We need the middle body of a servo motor: it holds the stator, sheds its heat and ties the two ends together. Measure from its front end, y up; the rear end is at 202 mm.

The stator is a ring of twelve loose steel segments, 116 mm outside, from 30 to 110 mm. It has a groove 4.1 wide and 1.2 deep along its top. It reacts 36 Nm and loses about 140 W in its copper. Ovens reach 150 °C.

Both end pieces have 7 mm long spigots with O-rings, 115 mm at the front and 119 mm at the rear. M5 screws enter 14.5 mm deep at (57, 35.5) in front and 13 mm at (32, 55.6) behind, each with three quarter turns. A 3 mm dowel locates each end at (38, 51.5).

Stay within 130 mm square, and clear M8 heads at (51.3, 51.3) in all four corners. Two labels, up to 31 mm wide, go on top. Other lengths will follow. Yearly need: 4,000.

Heat, low mass and several lengths all point to an aluminium extrusion in 6063-T6: one die, sawn to length, no draft.

The section has four flat sides and recessed corners for the M8 heads. Grooves at 6 mm pitch add cooling surface. Top and bottom lack the middle four, which leaves a 36 mm flat for the labels. Eight screw ports are extruded in and only need drilling and tapping at the ends.

The bore steps down from 119 to 115.9 to 115 mm, so one boring pass from the rear makes all three seats coaxial. The 115.9 mm seat grips the segments by 0.10 mm. At 150 °C it opens by about 0.36 mm and slides over them down to a small shoulder at 30 mm.

Warm aluminium loses most of that grip, so the joint is also bonded, and two reamed holes on top take 4 mm pins into the stator's groove. In the corners behind the stator the wall is 3.5 mm.

The model, in CadQuery:

```python
"""Ribbed housing. z = 0 is its front end, and the rear end is at z = -202.

Levels named Z_..., and those of labels and pins, run from the motor's mounting face, 26 mm in front of the housing.
"""

from math import hypot, radians, tan
import cadquery as cq

FRAME = 130
HALF = FRAME / 2
ARM = 41.5  # half the width of a flat side
BARREL_R = 63
Z_HOUSING = -26
Z_REAR = -228
HOUSING_L = Z_HOUSING - Z_REAR
GROOVE_FIRST, GROOVE_PITCH, GROOVE_W = 7.5, 6, 2.6
GROOVE_DEPTHS = (1.4, 1.8, 4, 4.5, 3.2, 3.2)  # from the middle of a side outward; top and bottom lack the first two
LABELS = {"Rating plate": (42, 31, -126), "Warning label": (26, 26, -91)}  # length, width, level of the middle
STOCK = 0.5  # left on the radius of the extruded bore, for machining
TIE_AT = (57, 35.5)
REAR_SCREW_AT = (32, 55.6)
TAP_DRILL = {3: 2.5, 4: 3.3, 5: 4.2, 8: 6.8}
PITCH = {3: 0.5, 4: 0.7, 5: 0.8, 8: 1.25}
PORT_D, PORT_TAP = 3.5, 18  # a screw port as extruded, and its thread's depth
FRONT_FIT = 115
REAR_FIT = 119
DOWEL = (3, 10)
DOWEL_IN = 6
PIN_GRIP = 0.02
DOWEL_AT = (38, 51.5)
DOWEL_DRILL = (2.8, 1)
STATOR_D = 116
STACK_L = 80
Z_STACK = -56
SHRINK = 0.1  # the housing goes on at 150 deg C over a film of retaining compound; it closes the segments' joints, and earths the bare edge of every sheet
STATOR_PIN = (4, 8)
PIN_LEVELS = [level for _, _, level in LABELS.values()]
Z_STACK_BACK = Z_STACK - STACK_L


def four(at):
    """A place and its three quarter turns."""
    x, y = at
    return [(x, y), (-y, x), (-x, -y), (y, -x)]


def section(points):
    """A half section, of corners (r, z), to revolve about Z."""
    return cq.Workplane("XZ").polyline(points).close()


def blind(d, depth, drill_d=None, drill_depth=None):
    """A hole from z = 0 downward that ends in the drill's point; with drill_d, a thread and its tap drill."""
    r, end = (drill_d or d) / 2, drill_depth or depth
    step = [(d / 2, -depth), (r, -depth)] if drill_d else []
    return section([(0, 0), (d / 2, 0), *step, (r, -end), (0, -end - r * tan(radians(20)))]).revolve()


def tapped(size, depth):
    return blind(size, depth, TAP_DRILL[size], depth + 3 * PITCH[size])


def dowel_seat():
    return blind(DOWEL[0] - PIN_GRIP, DOWEL_IN, DOWEL_DRILL[0], DOWEL_IN + DOWEL_DRILL[1])


def at_front(hole, at):
    return hole.translate((*at, 0))


def at_rear(hole, at):
    return hole.rotate((0, 0, 0), (1, 0, 0), 180).translate((*at, -HOUSING_L))


def barrel():
    """Four flat sides, with the round barrel showing in the recessed corners."""
    return (
        cq.Workplane("XY").rect(FRAME, 2 * ARM).extrude(-HOUSING_L)
        .union(cq.Workplane("XY").rect(2 * ARM, FRAME).extrude(-HOUSING_L))
        .union(cq.Workplane("XY").circle(BARREL_R).extrude(-HOUSING_L))
        .edges("|Z").filter(lambda e: hypot(e.Center().x, e.Center().y) < HALF).fillet(3)
        .edges("|Z").filter(lambda e: hypot(e.Center().x, e.Center().y) > HALF + 10).fillet(1)
    )


STATOR_SHOULDER, STATOR_SEAT_END = Z_STACK - Z_HOUSING, Z_STACK_BACK - Z_HOUSING - 2
HOUSING_BORE = [(REAR_FIT / 2 + 1, -HOUSING_L), (REAR_FIT / 2, -HOUSING_L + 1), (REAR_FIT / 2, STATOR_SEAT_END - 4), ((STATOR_D - SHRINK) / 2, STATOR_SEAT_END),
                ((STATOR_D - SHRINK) / 2, STATOR_SHOULDER), (FRONT_FIT / 2, STATOR_SHOULDER), (FRONT_FIT / 2, -1.5), (FRONT_FIT / 2 + 0.6, 0)]


def extrusion():
    """The housing as extruded: grooved sides, the bore with its stock, and eight screw ports."""
    body = barrel()
    for k, depth in enumerate(GROOVE_DEPTHS):
        across = GROOVE_FIRST + k * GROOVE_PITCH
        grooves = (
            cq.Workplane("XY")
            .rarray(FRAME, 2 * across, 2, 2)
            .rect(2 * depth, GROOVE_W)
            .extrude(-HOUSING_L)
            .edges("|Z").fillet(1)
        )
        body = body.cut(grooves)
        if k > 1:
            body = body.cut(grooves.rotate((0, 0, 0), (0, 0, 1), 90))
    bore = cq.Workplane("XY").circle(FRONT_FIT / 2 - STOCK).extrude(-HOUSING_L)
    ports = (
        cq.Workplane("XY")
        .pushPoints(four(TIE_AT) + four(REAR_SCREW_AT))
        .circle(PORT_D / 2)
        .extrude(-HOUSING_L)
    )
    return body.cut(bore).cut(ports)


housing = extrusion().cut(section([(0, -HOUSING_L), *HOUSING_BORE, (0, 0)]).revolve())

for at in four(TIE_AT):
    housing = housing.cut(at_front(tapped(5, PORT_TAP), at))
for at in four(REAR_SCREW_AT):
    housing = housing.cut(at_rear(tapped(5, PORT_TAP), at))

housing = housing.cut(at_front(dowel_seat(), DOWEL_AT)).cut(at_rear(dowel_seat(), DOWEL_AT))

stator_pins = (
    cq.Workplane("XZ", origin=(0, HALF, 0))
    .pushPoints([(0, level - Z_HOUSING) for level in PIN_LEVELS])
    .circle((STATOR_PIN[0] - PIN_GRIP) / 2)
    .extrude(STATOR_PIN[1])
)

result = housing.cut(stator_pins)
```
